A plastic skirt round an indoor robot rests on brackets at its hem, and we need 1,800 of them a year. Taking the fixing point on the hem's underside as datum, the chassis plate's underside is 40 mm higher and has two M5 threads 42 mm inboard, 16 mm apart; a sleeve with a 10 mm shoulder hangs from the hem at the datum, and its 20 mm flange lies 3.74 mm below the hem, with a wave washer that takes 0.7 mm of that gap. The skirt must be free to slide 2 mm outward as it takes up damp, floors are mopped wet, and in the worst case one bracket carries the whole skirt, 60 N.

The bracket has to bridge a 40 mm step and hold the hem down without gripping it. A Z bent from one strip of 3.04 mm mild steel does both with two bends and no welding. That thickness fills the sleeve's gap and leaves the wave washer its 0.7 mm.

The lower leg ends in a fork 12.5 mm wide, open outward. The 10 mm shoulder has 1.25 mm on each side and can travel outward freely.

The strip is 30 mm wide, which leaves tines of 8.75 mm. The weakest section is at the two 5.5 mm screw holes, where 19 mm of width remains. With 60 N at the fork's tip, 52 mm away, the stress is 60 × 52 / 29 = 108 MPa, under half of yield.

The inner bend radius equals the thickness. Blanks are laser cut with fork and holes, bent, tumbled, and zinc plated against mop water.

The part in build123d (millimetres):

```python
"""Skirt bracket."""

from build123d import *

SIDES = (1, -1)  # left, right
CLEAR = {3: 3.4, 4: 4.5, 5: 5.5, 6: 6.6, 8: 9}  # ISO 273 clearance holes
SHEET = 3.04
HEM_Z = 30
BASE_Z = 70
BRACKET_W, BRACKET_SCREWS = 30, [(-42, s * 8) for s in SIDES]
BRACKET_RISE = BASE_Z - HEM_Z
BRACKET_FORK = 12.5  # the hem slides outward in it: damp nylon grows 2 mm on each side
BRACKET_LINE = [(-52, BRACKET_RISE - SHEET / 2), (-22, BRACKET_RISE - SHEET / 2), (-22, -SHEET / 2), (10, -SHEET / 2)]


def folded(line, thickness, width):
    """A strip along y whose middle follows the line in x and z; the inner radius of its bends is its thickness."""
    with BuildPart() as strip:
        with BuildSketch(Plane.XZ):
            with BuildLine():
                FilletPolyline(*line, radius=1.5 * thickness)
            trace(line_width=thickness)
        extrude(amount=width / 2, both=True)
    return strip.part


strip = folded(BRACKET_LINE, SHEET, BRACKET_W)
with BuildPart() as bracket:
    add(strip)
    with Locations(*BRACKET_SCREWS):
        Hole(CLEAR[5] / 2)
    with BuildSketch():
        SlotCenterPoint((BRACKET_FORK, 0), (0, 0), BRACKET_FORK)
    extrude(amount=-SHEET, mode=Mode.SUBTRACT)

result = bracket.part
```
